A sand-writing cart has a frame that widens ahead of each rear wheel, so that legs and posts meet the frame and not the tyre; this member makes the slanting side. Take as datum the point where the front cross member's centre line ends: the return member's centre line runs parallel to it 245 mm further back and ends 130 mm further outboard, and both are 25 mm wide, 40 mm high and level with each other. A 25 mm wide side member passes underneath, its centre 12.5 mm outboard of the datum, and the tyre's outer face is 135 mm outboard. The boom, with the battery at its tip, is bolted to the middle of the front cross member; when the front wheels are lifted, it loads the frame there with about 300 N m, shared by the two slanting members. Bystanders may push the rear corner with 100 N; the cart works outdoors, and two members are needed a year.

The two end points fix a centre line 277.5 mm long, 28° off the cart's axis. I saw it from 25 x 40 mm steel box tube with a 2 mm wall, the same outside section as its neighbours, so that the faces run on and the welds close all round.

Each joint is mitred at half its turn: 31° off square at the front and 59° at the rear. Left sharp, the rear mitre would carry the corner's tip to 151 mm outboard of the datum, 16 mm beyond the tyre, as a 62° steel edge that could cut a leg. So the corner is rounded to a radius of 2 mm, which leaves the wall its full 2 mm and the corner still almost 15 mm beyond the tyre. This member's tip has its half of the round, and I ask the return member's designer for the other half. Both are filed before welding: to grind the radius afterwards would take off 1.9 mm of a joint 3.9 mm deep, and much of the weld with it. The bead is then only dressed to the same radius.

If the return member gave no help, 100 N at the far end would bend the tube with 28 N m. Its section modulus for a sideways push is about 1,900 mm³, so the stress is some 15 MPa. Lifting the front wheels is harder on it: the member's 150 N m acts at 28° to its own cross axis, so it bends the tube with 132 N m and twists it with 70 N m. On a section modulus of about 2,450 mm³ for an upright load that is 54 MPa, with 20 MPa of shear; together they count as 64 MPa, little more than a quarter of the 235 MPa at which S235 steel yields. No holes are needed. A saw that swings to these angles and a file do the whole job, with no tooling for two pieces.

CAD program (FreeCAD, mm):

```python
"""Flare member."""

import math
import FreeCAD as App
import Part
from FreeCAD import Vector

WALL, TUBE_R = 2, 3
FRAME_W = 25
FRAME_H = 40
FRONT_Y = -500
RETURN_Y = -242.5
FLARE = 28
FRONT_MITRE, REAR_MITRE = (90 - FLARE) / 2, (90 + FLARE) / 2
FRONT_MID_Y = FRONT_Y + FRAME_W / 2
TIP_R, TIP_PROUD = 2, 0.02  # the rear corner's round, filed before welding; it stands a little proud of the outer face, so that the cut crosses it cleanly

end = (RETURN_Y - FRONT_MID_Y) / math.cos(math.radians(FLARE))
start_slope = math.tan(math.radians(FRONT_MITRE))
end_slope = math.tan(math.radians(REAR_MITRE))


def rounded_bar(w, h, r):
    """A bar along x with rounded long edges, overlong at both ends."""
    bar = Part.makeBox(end + 2 * FRAME_W, w, h, Vector(-FRAME_W, -w / 2, -h / 2))
    return bar.makeFillet(r, [e for e in bar.Edges if e.BoundBox.XLength > 1])


tube = rounded_bar(FRAME_W, FRAME_H, TUBE_R).cut(
    rounded_bar(FRAME_W - 2 * WALL, FRAME_H - 2 * WALL, TUBE_R - WALL)
)

# Both mitres, as a plan outline that is wider than the tube
y = FRAME_W
outline = Part.makePolygon([
    Vector(-y * start_slope, -y, -FRAME_H),
    Vector(end + y * end_slope, -y, -FRAME_H),
    Vector(end - y * end_slope, y, -FRAME_H),
    Vector(y * start_slope, y, -FRAME_H),
    Vector(-y * start_slope, -y, -FRAME_H),
])
member = tube.common(Part.Face(outline).extrude(Vector(0, 0, 2 * FRAME_H)))

# This member's half of the round, centred on the mitre; the return member has the other half
tip_y = FRAME_W / 2 - TIP_R + TIP_PROUD
tip = Vector(end + tip_y * end_slope, -tip_y, -FRAME_H)
waste = Part.makeBox(FRAME_W, FRAME_W, 2 * FRAME_H, tip - Vector(0, FRAME_W / 2, 0))
waste = waste.cut(Part.makeCylinder(TIP_R, 2 * FRAME_H, tip))

result = member.cut(waste).removeSplitter()
Part.show(result)
```
